Air and condensate must be drawn from the floor of a round steam chamber through a port in its rear wall, with as little water as possible left for the drying phase. The port's 6 mm bore is horizontal, opens 75 mm below the chamber's axis and can take 8 mm of pipe; the floor lies 125 mm below the axis. Measured forward from the port's inner end, the floor is straight only beyond 29 mm and a rack's wire stands in the way at 44.5 mm, and between them a clip-on strainer 12 mm wide must stand on the floor, gripping an upright 6 mm pipe up to 21 mm above its mouth. Steam reaches 138 °C, vacuum follows, and 1,500 are needed a year.

Port and floor are 50 mm apart in height, so a pipe with a single bend joins them: stainless 304 tube, 6 mm outside and 4 mm inside, bent to 15 mm radius. It fits the port's bore and the strainer without any adapter.

The upright leg stands 36 mm ahead of the port's end. The 12 mm strainer then covers 30 to 42 mm, which keeps it on the straight floor and 2.5 mm clear of the rack's wire. The leg is straight for 33.8 mm, more than the 21 mm that the strainer needs.

The mouth ends 1.2 mm above the floor. Water enters all round it through π × 4 × 1.2 = 15 mm², a little more than the bore's 12.6 mm², so the gap does not throttle the flow. A mouth lower than 1 mm would. An estimated 10 ml stays behind.

CAD program (build123d, mm):

```python
"""Drain tube. The origin is the centre of its rear end, 8 mm inside the port, so a reach of 44 is 36 ahead of the port's inner end; -Y is forward, Z up."""

from build123d import *

CUT = Mode.SUBTRACT
BORE = 250
PORT_R = 75
PIPE_D, PIPE_WALL, PIPE_R, DRAIN_REACH, DRAIN_GAP = 6, 1, 15, 44, 1.2
DRAIN_PATH = [(0, 0, 0), (0, -DRAIN_REACH, 0), (0, -DRAIN_REACH, PORT_R - BORE / 2 + DRAIN_GAP)]
points = DRAIN_PATH
radius = PIPE_R
d = PIPE_D
wall = PIPE_WALL

with BuildPart() as part:
    with BuildLine() as path:
        FilletPolyline(*points, radius=radius)
    with BuildSketch(Plane(points[0], z_dir=Vector(points[1]) - Vector(points[0]))):
        Circle(d / 2)
        if wall:
            Circle(d / 2 - wall, mode=CUT)
    sweep(path=path.wire())

result = part.part
```
